Background: a drone's nose camera sits between two side supports, held by the aircraft's upper and lower decks. This is the left support. Datum: the body's centre, midway between the decks, x forward, y left, z up.

What it must do:

- Stand between deck faces at z = ±17.6. Each deck is 2.5 mm thick and has a round-ended slot, 10.3 x 2.8 mm, long side along x, centred at (84, 15.75).
- Hold the camera's side face at y = 9.5. Its M2 holes are 4.5 mm deep: one at the tilt axis (x = 97.5, z = 6.5), the other 6.5 mm below it when the camera is level.
- Let the camera be set by hand from level to 45 degrees up, stop it at both ends and lock it with M2 x 8 screws on 0.3 mm washers.
- Guard the lens, which is 14 mm across and reaches 17 mm ahead of the tilt axis.
- Take a 100 N sideways knock.
- Serve outdoors in dry weather; 2,000 a year.

The deck slots lie at y = 15.75 and the camera's side at 9.5, so a thin flat plate can't meet both. The cheek steps inward by 5 mm between x = 88 and 93. Moulded in PA6-GF30, that step costs nothing extra and still leaves a straight-pull mould. Upright walls would drag on the steel as it opens, so the edges, tabs, windows, holes and slots lean by 1 degree, 0.07 mm a side over the 4 mm wall. The mould parts near y = 14, between the front's outer face and the rear's inner one. From there the outline narrows and the openings widen into both halves, so the cheek keeps its full height where its rear meets the decks, and no opening is tighter than its nominal size.

The wall is 4 mm, but 3.54 mm through the step, where the windows and the draft leave 12.1 mm of the height. The 100 N knock, taken at the nose's tip 30 mm ahead and shared equally with the other cheek through the camera, gives an estimated 50 x 30 / (12.1 x 3.54² / 6) = 59 MPa, still to be tested. PA6-GF30 that has taken up moisture from the air breaks at about 110 MPa. Alone, this cheek would see 119 MPa, so it relies on the camera being screwed to both. An M2 x 8 screw then enters the camera by 8 - 4 - 0.3 = 3.7 mm, short of the hole's 4.5 mm bottom.

Tabs 8 x 2.5 mm enter both decks by 2.3 mm and end just below their outer faces. The decks trap the cheek, so it needs no screws of its own.

The tilt screw has a round hole. The second runs in a curved slot of 6.5 mm radius, whose ends stop the camera at level and at 45 degrees. The rounded nose reaches x = 119, about 4.5 mm ahead of the level lens. Above that the edge slopes back, so the guard is partial: the level lens's upper half stands clear of it, and at 45 degrees the whole front does. Three windows lighten the plate.

CAD program (CadQuery, mm):

```python
"""Left cheek. Origin at the body's centre; x toward the nose, y up, z to the right, so that its outer side faces -z.
The brief's (x, y, z) is (x, z, -y) here."""

import math

import cadquery as cq

M2_CLEAR = 2.2
DECK_T, POST_L, TAKE_UP = 2.5, 34, 1.2  # the last two add up to the gap between the decks
DECK_GAP = POST_L + TAKE_UP
TAB_X, TAB_Y, TAB_L, TAB_T = 84, 15.75, 8, 2.5
CAMERA_W = 19
CAMERA_PIVOT = (97.5, 6.5)
CAMERA_MOST = 45
LOCK_R = 6.5
CHEEK_T, CHEEK_REAR, CHEEK_JOGGLE = 4, 78, (88.5, 93.5)
CHEEK_NOSE = [(109.5, -DECK_GAP / 2), (120, 2.5), (101, DECK_GAP / 2)]
CHEEK_WINDOWS = [[(100.5, -5.5), (113.5, -2), (107, -14.5)], [(82, -13.5), (92, -13.5), (97, -4.5), (82, -4.5)], [(82, -1), (92, -1), (92, 13), (82, 13)]]
CHEEK_SLOTS, CHEEK_SLOT_W = [((114, 2.2), (107, 2.8)), ((108.5, 7.2), (102, 11.5))], 2.4
SPARE_PIVOT = (98.5, -12.5)
SPARE_PIVOT_D = 3
DRAFT = 0.0175  # 1 degree, as the lean for each mm of depth
PARTING = (CAMERA_W / 2 + CHEEK_T + TAB_Y - TAB_T / 2) / 2  # the mould's, midway between the front's outer face and the rear's inner one


def outline(points, radius=0, inset=0):
    wire = cq.Wire.makePolygon([cq.Vector(*point) for point in points], close=True)
    if inset:
        wire = wire.offset2D(-inset, "intersection")[0]
    if radius:
        wire = wire.fillet2D(radius, wire.Vertices())
    return wire


def straight_slot(start, end, width):
    (x0, y0), (x1, y1) = start, end
    length, angle = math.hypot(x1 - x0, y1 - y0), math.degrees(math.atan2(y1 - y0, x1 - x0))
    return cq.Workplane("XY", origin=((x0 + x1) / 2, (y0 + y1) / 2, 0)).slot2D(length + width, width, angle).val()


def arc_slot(centre, radius, start, end, width):
    def at(r, angle):
        return r * math.cos(math.radians(angle)), r * math.sin(math.radians(angle))

    outer, inner, middle = radius + width / 2, radius - width / 2, (start + end) / 2
    return (
        cq.Workplane("XY", origin=(*centre, 0))
        .moveTo(*at(outer, start))
        .threePointArc(at(outer, middle), at(outer, end))
        .tangentArcPoint(at(inner, end), relative=False)
        .threePointArc(at(inner, middle), at(inner, start))
        .tangentArcPoint(at(outer, start), relative=False)
        .close()
        .val()
    )


def cheek_section():
    """The cheek seen from above: it steps in from its tabs to the camera's side."""
    rear, front = TAB_Y - TAB_T / 2, CAMERA_W / 2
    inside = [(CHEEK_REAR - 30, rear), (CHEEK_JOGGLE[0] - 0.5, rear), (CHEEK_JOGGLE[1] - 0.5, front), (CHEEK_NOSE[1][0] + 30, front)]
    other = [(x + 1, z + CHEEK_T) for x, z in inside]
    return cq.Workplane("XZ").polyline(inside + other[::-1]).close().extrude(50, both=True)


def drafted(plans, heights):
    """Prisms for a straight pull: plans(lean) lists their outlines, moved that far from their size at the mould's parting."""
    levels = [[plan.moved(cq.Location(cq.Vector(0, 0, z))) for plan in plans(DRAFT * abs(z - PARTING))] for z in heights]
    return [cq.Solid.makeLoft(list(wires), True) for wires in zip(*levels)]


def cheek_plan(lean):
    """The outer edge, which narrows."""
    high = DECK_GAP / 2
    plan = outline([(CHEEK_REAR, -high), *CHEEK_NOSE, (CHEEK_REAR, high)], inset=lean)
    return [plan.fillet2D(4, [v for v in plan.Vertices() if v.X > CHEEK_JOGGLE[1]])]


def tab_plans(lean):
    """The tabs, which narrow."""
    half, reach = TAB_L / 2, DECK_T - 0.2
    return [outline([(TAB_X - half, y - reach), (TAB_X + half, y - reach), (TAB_X + half, y + reach), (TAB_X - half, y + reach)], inset=lean)
            for y in (-DECK_GAP / 2, DECK_GAP / 2)]


def cheek_openings(lean):
    """The windows, slots and holes, which widen."""
    plans = [outline(corners, 1.2, -lean) for corners in CHEEK_WINDOWS]
    plans += [straight_slot(start, end, CHEEK_SLOT_W + 2 * lean) for start, end in CHEEK_SLOTS]
    plans.append(arc_slot(CAMERA_PIVOT, LOCK_R, -89, CAMERA_MOST - 91, M2_CLEAR + 2 * lean))
    for at, diameter in ((SPARE_PIVOT, SPARE_PIVOT_D), (CAMERA_PIVOT, M2_CLEAR)):
        plans.append(cq.Wire.makeCircle(diameter / 2 + lean, cq.Vector(*at), cq.Vector(0, 0, 1)))
    return plans


def make_right_cheek():
    """x toward the nose, y up, z outward."""
    through = [PARTING + way * (CHEEK_T + 2) for way in (-1, 0, 1)]
    plate, openings = drafted(cheek_plan, through), drafted(cheek_openings, through)
    tabs = drafted(tab_plans, (TAB_Y - TAB_T / 2, TAB_Y + TAB_T / 2))
    cheek = cq.Workplane(obj=plate[0]).intersect(cheek_section())
    for opening in openings:
        cheek = cheek.cut(opening)
    for tab in tabs:
        cheek = cheek.union(tab)
    return cheek


result = make_right_cheek().mirror("XY")
```
